Design the belly of a 14 g toy quadcopter, 200,000 a year, which lands on it and may fall 1.5 m; depths run down from the seam with the upper shell, whose rim has a 13.3 mm half-waist, arms reaching 29.3 and pods of 5.4 radius pointed at 7.1. It supports a 0.8 mm board lying flush under the seam, receives 2.75 mm spigots 1.5 long with 1.2 x 5 screws 19 mm out on the diagonals, and catches hooks 2.5 wide at ±68° from the outward diagonal round each motor, catch at depth 3.5, radius 4.7. It steadies 6 mm motor cans at x, y = ±21, ending at depth 7, and encloses a 17 mm square cell between depths 1.8 and 8.8 that needs 1 mm to swell; lamps 24.8 mm out shine down, air must pass, and a switch lever sliding 1.5 mm sideways sticks out rearward, depth 1.1 to 1.9.

Landing and low mass ask for a light skin that gives, so this is PP, injection moulded with a 0.7 mm wall.

- Bosses at depth 0.8 carry the board. Their 2.85 mm sockets take the spigots, with a 0.9 mm floor over each screw head.
- Four ribs in each pod stand on a 5.9 mm circle and crush on the 6 mm can. A step at depth 7.15 stops its tail.
- The battery box is 9.8 mm deep inside, which leaves the cell 1 mm to swell. Eight round-nosed ribs fence it in at about 0.5 mm without pressing on the pouch.
- Feet reach depth 11.4, 0.9 mm past the box, so the pods take a level landing.
- Hook windows are 2.8 mm wide. Cavity and core meet there on faces leaning 3°, so the tool needs no slides.
- Six vents, four lamp openings and a 6.5 x 3 mm switch notch complete it.

The part in CadQuery (millimetres):

```python
"""Bottom shell, drawn belly up on its rim: z is the depth below the seam, and +y is the rear.

BOARD_Z, TOP_Z and MOTOR_Z are heights above the ground on which the feet stand. Turned over for use, the arms that ARMS calls left lie on the right.
"""

import math
import cadquery as cq

PITCH = 42  # motor to motor
ARM = PITCH / math.sqrt(2)
ARMS = {"rear left": 45, "rear right": 135, "front right": 225, "front left": 315}
DRAFT = 1
SHUT_OFF = 3  # draft where cavity and core meet
PAST = 0.8  # lofts run on past the rim and are cut there
BOARD_Z = 10.6  # its underside
BOARD_T = 0.8
TOP_Z = BOARD_Z + BOARD_T  # the seam between the shells
CLEAR_D = 1.5
SCREW_OUT = 19
RECESS_D = 2.6
RECESS_FLOOR = 2.5  # leaves the screw two diameters of full thread in its post
SPIGOT_SEAT = 2.85
SEAT_DEPTH = 1.6
BODY_RIM = (13.3, 29.3, 3.85)
POD_RIM = (0, 5.4, 7.1, 1.65, 9.5, 3)
TOP_WALL = 0.9  # glossy ABS: it takes all screws and the motors' collars
WALL = 0.7  # the bottom shell is milky PP, which is lighter and gives on landing
DECK_H = 2.8  # from the seam up to the upper shell's flat round each motor's collar
COLLAR_H = 3.1
TRAY = (4.6, 5, 3, 600)  # height, lean of the sides, edge radius, crown radius
POD_DEPTH = 10.2
POD = [POD_RIM, (1, 5.37, 7.08, 1.65, 9.47, 2.93), (2, 5.3, 7.05, 1.65, 9.4, 2.8), (3.2, 5, 7, 1.65, 9, 2.5), (4.4, 4.65, 6.95, 1.6, 8.2, 2.3), (5.8, 4.45, 6.85, 1.55, 7.1, 2.3),
       (7.2, 4.3, 6.7, 1.5, 6.1, 2.4), (8.4, 4.15, 6.4, 1.45, 5.2, 2.5), (9.3, 3.9, 5.9, 1.35, 4.5, 2.5), (9.9, 3.45, 5.2, 1.1, 3.8, 2.3), (POD_DEPTH, 2.75, 4.3, 0.7, 3, 1.9)]
POD_BLEND = 2.5
FOOT_D, FOOT_LEAN, FOOT_EDGE = 2.4, 15, 0.7
BULGE_X, BULGE_Y, BULGE_CORNER, BULGE_EDGE, BULGE_DEPTH = 22.8, 21.2, 2, 1.2, 10.5
BULGE_ROOT = 1.8  # where the box starts, inside the tray
BULGE_BLEND = 0.6
VENT_W, VENT_PITCH, VENT_DEPTH, VENT_SPAN = 2.5, 5.8, 5.8, 22.3
LAMP_HOLE_D, LAMP_HOLE_AT = 2.9, -4.9
WINDOW_W, WINDOW_TOP, WINDOW_SILL, WINDOW_R, WINDOW_AT = 2.8, 3.3, 5.5, 4.35, 68
RIB_T, RIB_SEAT_R, RIB_GUIDE, RIBS_AT = 0.7, 2.3, 1.5, (30, -30, 120, -120)  # cradle of the motor's tail
CRADLE_D, END_PLAY, LEAD_IN = 5.9, 0.15, 0.3  # the ribs crush on the 6 mm can
CELL_PLAY, CELL_RIB_H = 0.5, 3.6  # round-nosed ribs fence the cell in and don't press on it
NOTCH_W, NOTCH_DEPTH = 6.5, 3  # the switch's lever stands out through it
MOTOR_L = 12
MOTOR_Z = TOP_Z + DECK_H + COLLAR_H - TOP_WALL
CELL_SIDE = 17
SWITCH_Y = 10.5


def polar(radius, degrees, x=0):
    return x + radius * math.cos(math.radians(degrees)), radius * math.sin(math.radians(degrees))


def turned(degrees):
    return cq.Location((0, 0, 0), (0, 0, 1), degrees)


def on_arms(out, z=0):
    """A place on each arm, with +x pointing outward."""
    return [turned(angle) * cq.Location((out, 0, z)) for angle in ARMS.values()]


def round_the_pods(angles):
    return [place * turned(angle) for place in on_arms(ARM) for angle in angles]


def copies(part, places):
    """The part, once at each place."""
    return cq.Workplane().newObject([part.val().moved(place) for place in places])


def seams(whole, *parts):
    """The edges along which the parts of a union meet: those that lie on no edge of the parts."""
    old = cq.Compound.makeCompound([edge for part in parts for edge in part.edges().vals()])
    return whole.edges().filter(lambda edge: old.distance(cq.Vertex.makeVertex(*edge.positionAt(0.5).toTuple())) > 1e-4)


def star(waist, reach, end_r):
    """Outline of the body: four hollow sides that run into four round arm ends."""
    centre, tip = polar(reach - end_r, 45)[0], polar(reach, 45)
    lead = waist - centre
    side_r = (centre**2 + lead**2 - end_r**2) / (2 * (end_r - lead))
    share = end_r / (end_r + side_r)
    x, y = centre * (1 - share), centre + (lead + side_r) * share
    outline = cq.Workplane(origin=(0, 0, -PAST)).moveTo(y, x)
    arcs = [(tip, (x, y)), ((0, waist), (-x, y))]
    for _ in range(4):
        for middle, end in arcs:
            outline = outline.threePointArc(middle, end)
        arcs = [[(-b, a) for a, b in arc] for arc in arcs]  # a quarter turn on
    return outline.close()


def teardrop(height, radius, point, point_r, tail, tail_r):
    """Outline of a pod: a circle drawn out to a point at +x and, where it runs into the arm, to a tail at -x."""
    fore = math.degrees(math.acos((radius - point_r) / (point - point_r)))
    aft = 180 - math.degrees(math.acos((radius - tail_r) / (tail - tail_r)))
    return (
        cq.Workplane(origin=(0, 0, height))
        .moveTo(*polar(point_r, -fore, point - point_r))
        .threePointArc((point, 0), polar(point_r, fore, point - point_r))
        .lineTo(*polar(radius, fore))
        .threePointArc(polar(radius, (fore + aft) / 2), polar(radius, aft))
        .lineTo(*polar(tail_r, aft, tail_r - tail))
        .threePointArc((-tail, 0), polar(tail_r, -aft, tail_r - tail))
        .lineTo(*polar(radius, -aft))
        .threePointArc(polar(radius, -(fore + aft) / 2), polar(radius, -fore))
        .close()
    )


def inside(rows, wall):
    """The rows one wall further in: each sinks by the wall and draws in by the mitre of its slope."""
    inner = []
    for k, (height, *sizes) in enumerate(rows):
        low, high = rows[max(k - 1, 0)], rows[min(k + 1, len(rows) - 1)]
        mitres = [wall * math.tan(math.atan2(high[0] - low[0], a - b) / 2) for a, b in zip(low[1:], high[1:])]
        mitres[2::2] = [mitres[0]] * len(mitres[2::2])  # corner radii follow the flank
        inner.append((height - wall, *(size - mitre for size, mitre in zip(sizes, mitres))))
    return inner


def pod(rows, wall):
    """A teardrop lofted through its rows; with a wall, the room inside it."""
    rows = inside(rows, wall) if wall else [(-PAST, *(size + PAST * math.tan(math.radians(DRAFT)) for size in POD_RIM[1:])), *rows]
    return cq.Workplane(obj=cq.Solid.makeLoft([teardrop(*row).val() for row in rows]))


def body(height, lean, edge, crown_r, wall):
    """The four-armed body: leaning sides, a shallow ball for its crown and a broad round edge; with a wall, the room inside it."""
    grown = PAST * math.tan(math.radians(lean)) - wall / math.cos(math.radians(lean))
    ball = cq.Workplane().sphere(crown_r - wall).rotate((0, 0, 0), (1, 0, 0), 90).translate((0, 0, height - crown_r))
    return (
        star(*(size + grown for size in BODY_RIM))
        .extrude(height + 2 * PAST, taper=lean)
        .intersect(ball)
        .faces("%SPHERE").edges().fillet(edge - wall)
    )


def hull(body_sizes, pod_rows, wall=0, blend=0):
    """The body and its four pods as one solid that stands on its rim."""
    middle = body(*body_sizes, wall)
    pods = copies(pod(pod_rows, wall), on_arms(ARM))
    whole = middle.union(pods)
    if blend:
        whole = seams(whole, middle, pods).fillet(blend)
    return whole.cut(cq.Workplane(origin=(0, 0, -PAST)).box(2 * PITCH, 2 * PITCH, 2 * PAST))


def bulge(wall=0):
    """The battery box, or the room in it."""
    outline = cq.Sketch().rect(BULGE_X - 2 * wall, BULGE_Y - 2 * wall).vertices().fillet(BULGE_CORNER - wall)
    return (
        cq.Workplane(origin=(0, 0, BULGE_ROOT))
        .placeSketch(outline)
        .extrude(BULGE_DEPTH - BULGE_ROOT - wall, taper=SHUT_OFF)
        .faces(">Z").edges().fillet(BULGE_EDGE - wall)
    )


def window_side(outer):
    """One of the two blocks that meet on a leaning face to open a window in a pod's flank."""
    near, far, back = (WINDOW_TOP, POD_DEPTH, WINDOW_R + 2) if outer else (0, WINDOW_SILL, WINDOW_R - 2)
    leaning = [(WINDOW_R - (depth - WINDOW_TOP) * math.tan(math.radians(SHUT_OFF)), depth) for depth in (near, far)]
    return cq.Workplane("XZ").polyline([*leaning, (back, far), (back, near)]).close().extrude(WINDOW_W / 2, both=True)


def foot():
    return cq.Workplane().circle(FOOT_D / 2).extrude(TOP_Z - POD_DEPTH, taper=FOOT_LEAN).faces(">Z").edges().fillet(FOOT_EDGE)


def bottom_outside():
    """The bottom shell as the mould's cavity forms it."""
    shell, box = hull(TRAY, POD, blend=POD_BLEND), bulge()
    recesses = (
        cq.Workplane(origin=(0, 0, RECESS_FLOOR))
        .polarArray(SCREW_OUT, 45, 360, 4)
        .circle(RECESS_D / 2)
        .extrude(POD_DEPTH / 2, taper=-DRAFT)
    )
    return (
        seams(shell.union(box), shell, box).fillet(BULGE_BLEND)
        .union(copies(foot(), on_arms(ARM, POD_DEPTH)))
        .cut(recesses)
        .cut(copies(window_side(outer=True), round_the_pods((WINDOW_AT, -WINDOW_AT))))
    )


def cradle_rib():
    """A stepped crush rib that grips a motor's tail, and stops it when a propeller is pressed on."""
    seat, guide, back = TOP_Z - MOTOR_Z + MOTOR_L + END_PLAY, CRADLE_D / 2, POD_RIM[1]
    return (
        cq.Workplane("XZ")
        .polyline([(RIB_SEAT_R - 0.1, POD_DEPTH), (RIB_SEAT_R, seat), (guide, seat), (guide, seat - RIB_GUIDE + 0.5), (guide + LEAD_IN, seat - RIB_GUIDE),
                   (back, seat - RIB_GUIDE), (back, POD_DEPTH)])
        .close()
        .extrude(RIB_T, both=True)
        .intersect(cq.Workplane().rect(4 * back, RIB_T - 0.1).extrude(POD_DEPTH, taper=-DRAFT))
    )


def cell_rib():
    """A round-nosed rib on the battery box's wall, with a ramp at its top; its nose is at x = 0."""
    top = BULGE_DEPTH - WALL - CELL_RIB_H
    ramp = (
        cq.Workplane("XZ")
        .polyline([(-CELL_PLAY, top), (CELL_PLAY, top), (-CELL_PLAY, top + 4 * CELL_PLAY)])
        .close()
        .extrude(RIB_T, both=True)
    )
    return (
        cq.Workplane(origin=(2, 0, top))
        .slot2D(4, RIB_T - 0.1)
        .extrude(CELL_RIB_H + WALL / 2, taper=-DRAFT / 2)
        .cut(ramp)
    )


def bottom_room():
    """All that the mould's core keeps free in the bottom shell."""
    room = hull(TRAY, POD, WALL).union(bulge(WALL))

    # screw bosses: the board lies on them and the spigots enter them
    screws = cq.Workplane(origin=(0, 0, BOARD_T)).polarArray(SCREW_OUT, 45, 360, 4)
    room = (
        room.cut(screws.circle(SPIGOT_SEAT / 2 + WALL).extrude(POD_DEPTH / 2, taper=-DRAFT))
        .union(screws.circle(SPIGOT_SEAT / 2).extrude(SEAT_DEPTH - BOARD_T))
        .union(screws.circle(CLEAR_D / 2).extrude(RECESS_FLOOR))
    )

    round_the_cell = [turned(side) * cq.Location((CELL_SIDE / 2 + CELL_PLAY, way * VENT_PITCH / 2, 0)) for side in range(0, 360, 90) for way in (1, -1)]
    room = room.cut(copies(cell_rib(), round_the_cell)).cut(copies(cradle_rib(), round_the_pods(RIBS_AT)))

    # openings under the lamps
    room = room.union(cq.Workplane().polarArray(ARM + LAMP_HOLE_AT, 45, 360, 4).circle(LAMP_HOLE_D / 2).extrude(POD_DEPTH, taper=DRAFT))
    room = room.union(copies(window_side(outer=False), round_the_pods((WINDOW_AT, -WINDOW_AT))))

    # three vents before and three behind the cell
    room = room.union(cq.Workplane().rarray(VENT_PITCH, 1, 3, 1).rect(VENT_W, VENT_SPAN).extrude(VENT_DEPTH, taper=DRAFT))

    notch = cq.Workplane(origin=(0, BODY_RIM[0], 0)).rect(NOTCH_W, 2 * (BODY_RIM[0] - SWITCH_Y)).extrude(NOTCH_DEPTH, taper=SHUT_OFF)
    return room.union(notch)


def make_bottom_shell():
    return bottom_outside().cut(bottom_room())


result = make_bottom_shell()
```
